Please design the removable front of a mister's nozzle, which turns spinning water into a hollow cone of mist. Zero is the front face of the stem's 9.7 mm flange, forward positive, mm.

- Stem: thread 7.3 over 6.3, pitch 1.25, right-hand, starting at 0.7; its end face is at 2.6.
- Post: 3.7 across, from that face to 8.3. Flats bring water along it from 4.2. Its end holds a 1.7 swirl chamber with two grooves, open at the front, to be closed by this piece.
- O-ring: 3.5 x 1.2, round the post's foot, to be squeezed to about 0.95.

Flow is about 1.9 mL/s at 0.3 MPa; proof is 0.5 MPa. Wet fingers unscrew it for cleaning. We have no unscrewing moulds. It is needed 200,000 times a year.

I start from the flow. A 0.5 mm hole at 24.5 m/s, with a discharge coefficient of about 0.4, passes 1.9 mL/s. Its straight part is only 0.6 mm long, then it flares to 1.6 mm. The floor behind it lands on the post and closes the swirl grooves.

A cone of 30° to the axis presses the O-ring into the corner at the post's foot. It also stands outside the ring, so pressure can't push the ring out.

The piece is moulded in ABS. With no unscrewing mould, the thread is three arcs of 60°. Blades of the cavity reach each one through a slit in the shoulder. The slits lie outside the seal, so they stay dry.

The collar is 9.4 mm across, to leave nearly 1 mm round the thread, with 24 shallow flutes for wet fingers. The tip is 6.4 mm across.

The part in FreeCAD (millimetres):

```python
"""Nozzle cap. Screws down until its floor closes the swirl grooves. Its thread lies outside the seal, and stays dry."""

import FreeCAD as App
import Part
from FreeCAD import Vector
from math import radians, tan

DRAFT_ANGLE = 0.6
DRAFT = tan(radians(DRAFT_ANGLE))
GAP = 0.2  # between mouldings that pass each other
EDGE = 0.4  # lead-ins and broken edges
NOSE_D, NOSE_L, NOSE_THREAD_D, NOSE_THREAD_Z = 6.3, 2.6, 7.3, 0.7
NOSE_PITCH = 1.25
NOSE_CREST = 0.25
NOSE_FLANK = 30
THREAD_PLAY = 0.15
POST_D = 3.7
POST_BORE = 4.2
GLAND_CORD = 0.95
GLAND_ANGLE = 30
COLLAR_D = 9.4
COLLAR_END, BAND_END, FLUTES, FLUTE_D, FLUTE_DEPTH = 4.5, 2.2, 24, 0.7, 0.2
TIP_D, TIP_END_D, TIP_BEVEL, NOZZLE_L = 6.4, 5.5, 1.2, 9.5
NOZZLE_THREAD_Z, NOZZLE_WALL, ORIFICE, ORIFICE_CONE_D = 0.65, 1.2, 0.5, 1.6
LUGS, LUG_ARC, SLIT_OVER = 3, 60, 3  # the thread is in arcs, each under a slit in the shoulder, for want of an unscrewing mould
GLAND_Z, POST_END = NOSE_L + EDGE, NOZZLE_L - NOZZLE_WALL
GLAND_R = (POST_D + GLAND_CORD + GLAND_CORD / tan(radians(45 - GLAND_ANGLE / 2))) / 2 - EDGE * tan(radians(GLAND_ANGLE))
GLAND_TOP = GLAND_Z + (GLAND_R - POST_BORE / 2) / tan(radians(GLAND_ANGLE))
NOZZLE_MINOR, NOZZLE_MAJOR = NOSE_D + THREAD_PLAY, NOSE_THREAD_D + THREAD_PLAY
NOZZLE_LAG = NOSE_CREST + (NOSE_THREAD_D - NOZZLE_MINOR) / 2 * tan(radians(NOSE_FLANK)) + 0.02
NOZZLE_TURN = 360 * (NOZZLE_THREAD_Z + NOZZLE_LAG - NOSE_THREAD_Z) / NOSE_PITCH
LUG_PLACES = [
    App.Placement(Vector(0, 0, k * NOSE_PITCH / LUGS), App.Rotation(Vector(0, 0, 1), NOZZLE_TURN + k * 360 / LUGS))
    for k in range(LUGS)
]
NOSE_FORM = (NOSE_PITCH, NOSE_CREST, NOSE_FLANK)


def section(*points):
    """A closed outline in the XZ plane."""
    return Part.makePolygon([Vector(x, 0, z) for x, z in (*points, points[0])])


def revolved(*points):
    """Revolves (radius, height) points, closed to the axis at both ends, about the Z axis."""
    ends = [(0, points[-1][1]), (0, points[0][1])]
    return Part.Face(section(*points, *ends)).revolve(Vector(0, 0, 0), Vector(0, 0, 1), 360)


def wall(d, start, end, way=-1):
    """The two ends of a drafted round wall, d across at start, that narrows (-1) or widens (1) toward end."""
    return [(d / 2, start), (d / 2 + way * DRAFT * abs(end - start), end)]


def thread(root_d, crest_d, form, z, turns):
    """A right-hand thread rib, outside or inside, from height z; it is sunk into its wall, and its crest has draft."""
    pitch, crest, flank = form
    root, tip = root_d / 2 + (0.05 if root_d > crest_d else -0.05), crest_d / 2
    foot = crest / 2 + tan(radians(flank)) * abs(tip - root)
    helix = Part.makeHelix(pitch, pitch * turns, root)
    helix.translate(Vector(0, 0, z))
    rib = section((root, z - foot), (tip + 0.01, z - crest / 2), (tip - 0.01, z + crest / 2), (root, z + foot))
    return helix.makePipeShell([rib], True, True)


def slit(outer, low):
    """The room over one arc of the nozzle cap's thread, out through the shoulder."""
    top, inner = COLLAR_END + EDGE, (TIP_D + NOZZLE_MINOR) / 4
    face = Part.Face(section((inner, low), *wall(2 * outer, low, top, 1), (inner, top)))
    room = face.revolve(Vector(0, 0, 0), Vector(0, 0, 1), LUG_ARC + 2 * SLIT_OVER)
    return room.rotated(Vector(0, 0, 0), Vector(0, 0, 1), -SLIT_OVER)


nozzle = revolved(
    *wall(COLLAR_D, GAP, COLLAR_END), *wall(TIP_D, COLLAR_END, NOZZLE_L - TIP_BEVEL), (TIP_END_D / 2, NOZZLE_L)
)
flute = Part.makeCylinder(FLUTE_D / 2, COLLAR_END, Vector((COLLAR_D + FLUTE_D) / 2 - FLUTE_DEPTH, 0, BAND_END))
flutes = [flute.rotated(Vector(0, 0, 0), Vector(0, 0, 1), (k + 0.5) * 360 / FLUTES) for k in range(FLUTES)]
# Thread bore, the cone that holds the seal in against the pressure, room round the post, orifice
bore = revolved(
    *wall(NOZZLE_MAJOR, GAP, GLAND_Z), (GLAND_R, GLAND_Z), *wall(POST_BORE, GLAND_TOP, POST_END),
    (ORIFICE / 2, POST_END), (ORIFICE / 2, POST_END + NOZZLE_WALL / 2), (ORIFICE_CONE_D / 2, NOZZLE_L),
)
nozzle = nozzle.cut(flutes).cut(bore)

for place in LUG_PLACES:
    room = slit(NOZZLE_MAJOR / 2 + 0.01, NOZZLE_THREAD_Z)
    lug = thread(NOZZLE_MAJOR, NOZZLE_MINOR, NOSE_FORM, NOZZLE_THREAD_Z, LUG_ARC / 360)
    room.Placement = place * room.Placement
    lug.Placement = place * lug.Placement
    nozzle = nozzle.cut(room).fuse(lug)

result = nozzle
Part.show(result)
```
